Between shoulder and elbow of a small humanoid, one frame has to hold two equal servos set at right angles, each 30.8 mm thick, 35.6 wide and 50.6 long. From the shoulder's roll axis (along y, with z up), the upper case is thin in y and spans z 11.3 to -39.3, with M2.5 threads in both faces at x ±15, z -6 and x ±8.5, z -36.5; the elbow axis runs along x at z -110, and its case is thin in x and spans z -70.7 to -121.3, with threads at y ±15, z -104 and y ±8.5, z -73.5. Down the middle of both faces of each case a rib, 22 wide, stands 2.6 proud of that thickness and ends 32.5 from the case's axis, toward the other servo; on one face a horn of 22 mm diameter turns about the axis. A round guard with 28 mm of clear radius is carried from the rear face at y = 17.5 by two M2.5 screws at z -46 and -58; each drive peaks at 3.7 N m, the robot falls on its arms, and we build six a year for either side.

Each servo is held on both of its flat faces, so the frame needs 31 mm inside in both directions: a square tube, 35 x 35 x 2, of 6061-T6. It is sawn to 106 mm, milled and anodised.

The cases are 35.6 mm wide and would not enter a 31 mm bore. At each end, therefore, the two walls beside the case are cut open, and its flanks stand in the openings. Because the servos are a quarter turn apart, the walls that are open at the top hold the other case at the bottom. Each case has eight screws, four a face. Its ribs and horn stand in slots 22.6 mm wide, which are open at the tube's end so that the case can slide in.

Between the cases, two walls have a diagonal of 3.5 mm. The front and rear walls keep a 10 mm strip down the middle, and at the rear this takes two pressed-in nuts for the guard. The tube's corners lie 24.7 mm from the arm's axis, inside the guard's 28.

CAD program (CadQuery, mm):

```python
"""Upper arm."""

import cadquery as cq

UPPER_ARM = 110
WALL = 2  # of the tube
STRUT = 3.5
CORNER = 2  # inside radius of milled windows
FREE_M25 = 2.7  # clearance holes
SLIP = 0.3  # room round an actuator's rib
PLAY = 0.1  # beside each wall where a piece slides between two; a tube's seats are skimmed to size, and the screws take up the rest
MEDIUM_TAIL, MEDIUM_FLANGE, MEDIUM_RIB, MEDIUM_RIB_END = 39.3, 15.4, 11, 32.5
MEDIUM_HOLES = [(15, 6), (8.5, 36.5)]
CLINCH_HOLE = 4.2  # for self-clinching nuts M2.5 and M3, and standoffs M2.5
ARM_HALF = MEDIUM_FLANGE + PLAY + WALL
HOOP_Z, HOOP_PITCH = -52, 12
FAR = 200


def both(points):
    """The points and their mirror images."""
    return [(s * u, v) for u, v in points for s in (-1, 1)]


def rect(plane, u0, u1, v0, v1, radius=CORNER):
    """A cutter for a rectangular window with round corners, as deep as the wall."""
    return (
        cq.Workplane(plane)
        .moveTo((u0 + u1) / 2, (v0 + v1) / 2)
        .rect(u1 - u0, v1 - v0)
        .extrude(WALL)
        .edges(cq.selectors.ParallelDirSelector(plane.zDir))
        .fillet(radius)
    )


def discs(plane, points, diameter):
    return cq.Workplane(plane).pushPoints(points).circle(diameter / 2).extrude(WALL)


def window(plane, cell):
    """Lattice window; the cell is given by the centre lines of the struts round it."""
    return (
        cq.Workplane(plane)
        .polyline(cell)
        .close()
        .offset2D(-STRUT / 2, "intersection")
        .extrude(WALL)
        .edges(cq.selectors.ParallelDirSelector(plane.zDir))
        .fillet(CORNER)
    )


inner, end, band = ARM_HALF - WALL, 2, MEDIUM_TAIL + 1
rib, rib_end = MEDIUM_RIB + SLIP, MEDIUM_RIB_END + SLIP

arm = (
    cq.Workplane("XY", origin=(0, 0, -end))
    .rect(2 * ARM_HALF, 2 * ARM_HALF)
    .rect(2 * inner, 2 * inner)
    .extrude(-(UPPER_ARM - 2 * end))
)

# front and back walls: shoulder actuator at the top, open at the elbow
front = cq.Plane.named("XZ", origin=(0, -inner, 0))
for cutter in (
    rect(front, -rib, rib, -rib_end, FAR, 3),
    discs(front, both([(a, -b) for a, b in MEDIUM_HOLES]), FREE_M25),
    rect(front, -inner, inner, -FAR, band - UPPER_ARM),
    rect(front, -13, -5, band + 4 - UPPER_ARM, -band - 4),
    rect(front, 5, 13, band + 4 - UPPER_ARM, -band - 4),
):
    arm = arm.cut(cutter).cut(cutter.translate((0, ARM_HALF + inner, 0)))

# side walls: elbow actuator at the bottom, open at the shoulder
side = cq.Plane.named("YZ", origin=(-ARM_HALF, 0, 0))
v0, v1 = band + 2 - UPPER_ARM, -band - 2
for cutter in (
    rect(side, -rib, rib, -UPPER_ARM - FAR, -UPPER_ARM + rib_end, 3),
    discs(side, both([(a, b - UPPER_ARM) for a, b in MEDIUM_HOLES]), FREE_M25),
    rect(side, -inner, inner, -band, FAR),
    window(side, [(-inner, v0), (inner, v0), (inner, v1)]),
    window(side, [(-inner, v0), (inner, v1), (-inner, v1)]),
):
    arm = arm.cut(cutter).cut(cutter.translate((ARM_HALF + inner, 0, 0)))

# hoop screws
hoop_screws = [(0, HOOP_Z + s * HOOP_PITCH / 2) for s in (-1, 1)]
arm = arm.cut(discs(cq.Plane.named("XZ", origin=(0, ARM_HALF, 0)), hoop_screws, CLINCH_HOLE))

result = arm
```
